A pushrod moves each aileron of a survey drone through this lever. Seen from the hinge axis, with y aft and z up, the aileron's flat underside lies 8.8 mm below at y = 0 and 6.5 mm below at y = 70; the aileron is a hollow plastic profile with a 1 mm wall that can be drilled. The rod comes from the front and ends in a 6 mm wide ball link on an M3 screw, which must sit 26 mm straight below the axis to match the servo's arm. Travel is 20° each way, the rod's force across the lever reaches 96 N, and the joint is out in the weather. The yearly need is 80.

A 96 N pull 26 mm below the hinge tries to peel the lever off a thin wall, so the foot has to be long. It runs 33 mm along the aileron's underside, at the same slope, and is bonded there.

Two tabs, 18 mm apart, enter the profile. The moment at the skin is about 96 × 18 = 1.7 N m, which puts 95 N on each tab, or 11 MPa on its 3 × 3 mm section. A square of 3 mm is 4.24 mm across its corners, so it drops into a plain drilled 4.4 mm hole.

The lever is flat, which suits laser-cut laminate 3 mm thick. The eye is 8.4 mm across with a 3.1 mm hole for the M3 screw; the 5.3 mm of width left beside the hole sees 6 MPa.

The part in CadQuery (millimetres):

```python
"""Aileron horn. The origin lies on the hinge axis; x runs aft and y up (the brief's y and z), and z runs along the hinge."""

import cadquery as cq

THIN_SKIN = 0.8
AILERON_HINGE, AILERON_R, AILERON_CHORD = (256, 5.7), 8.8, 70
ARM = 26
HORN_T = 3
HORN_TABS = (9, 27)
LINK_HOLE = 3.1
AILERON = (AILERON_R, AILERON_CHORD, -AILERON_HINGE[1])


def underside(surface, y):
    r, chord, edge = surface
    return -r + (edge - THIN_SKIN + r) * y / chord


surface = AILERON

result = (
    cq.Workplane("XY")
    .polyline([(1, underside(surface, 1)), (-4, -ARM), (3, -ARM - 2.6), (34, underside(surface, 34) - 2), (34, underside(surface, 34))])
    .close()
    .extrude(HORN_T / 2, both=True)
    .pushPoints([(y, underside(surface, y)) for y in HORN_TABS])
    .rect(3, 5)
    .extrude(HORN_T / 2, both=True)
    .pushPoints([(0, -ARM)])
    .circle(4.2)
    .extrude(HORN_T / 2, both=True)
    .pushPoints([(0, -ARM)])
    .circle(LINK_HOLE / 2)
    .extrude(HORN_T / 2, both=True, combine="cut")
)
```
